- Plain bearing for the free side of a tilting camera head in the nose of an underwater vehicle; a motor drives the other side.
- It sits in an aluminium rib, 12 mm thick, with a reamed 22 mm hole. Round this are four countersunk holes for M6 screws on a 52 mm circle, entered from the camera's side.
- The head's steel pin is 15.97 mm across and reaches 12 mm beyond the rib's outer face.
- The head's flank runs 3 mm from the rib's inner face and must not rub on it.
- Outboard there is a space 74 mm high.
- Load: half of a 1.7 kg head; motion 60° each way at 20° a second.
- Flooded with sea water and silt, without grease.
- 20 a year.

Running wet and ungreased against steel suggests acetal, which slides on water alone and barely swells. The load is only about 8 N, so the sizes come from the neighbours rather than from wear.

A 21.94 mm spigot passes through the rib and stands 2.5 mm proud inside. It ends 0.5 mm from the head, so if the head drifts sideways it meets plastic before it reaches the rib.

Outboard is a flange, 70 mm across and 14 mm thick. It covers the screw circle and gives each M6 screw 13 mm of thread in the plastic, so no nuts are needed behind the rib.

The bore is 16.1 mm, 0.13 mm over the pin, which lets fine silt wash through. Bore and spigot are turned in one piece, so the pin stays true to the rib's reamed hole.

The model, in CadQuery:

```python
"""Pivot bush."""

import cadquery as cq

SLOT_W = 106
INNER_RIB_T = 12
RIB_HOLE_D = 22
BAR_X = SLOT_W / 2 + INNER_RIB_T
CRADLE_W = 100
TRUNNION_D = 16
ROTATOR_D = 70
ROTATOR_SCREW_R = 26
BUSH_T = 14
ROTATOR_SCREW_D = 6  # a thread is drawn at its major diameter

BUSH_R, BUSH_Z = RIB_HOLE_D / 2 - 0.03, CRADLE_W / 2 + 0.5 - BAR_X
BORE_R = (TRUNNION_D + 0.1) / 2
LEAD = 0.5

outside = [
    (BUSH_R - 0.5, BUSH_Z),
    (BUSH_R, BUSH_Z + 0.5),
    (BUSH_R, 0),
    (ROTATOR_D / 2, 0),
    (ROTATOR_D / 2, BUSH_T - 1),
    (ROTATOR_D / 2 - 1, BUSH_T),
]
inside = [
    (BORE_R + LEAD, BUSH_Z),
    (BORE_R, BUSH_Z + LEAD),
    (BORE_R, BUSH_T - LEAD),
    (BORE_R + LEAD, BUSH_T),
]

result = (
    cq.Workplane("XZ")
    .polyline(outside + inside[::-1])
    .close()
    .revolve(360, (0, 0, 0), (0, 1, 0))
    .faces(">Z")
    .workplane(origin=(0, 0, 0))
    .polarArray(ROTATOR_SCREW_R, 45, 360, 4)
    .hole(ROTATOR_SCREW_D)
)
```
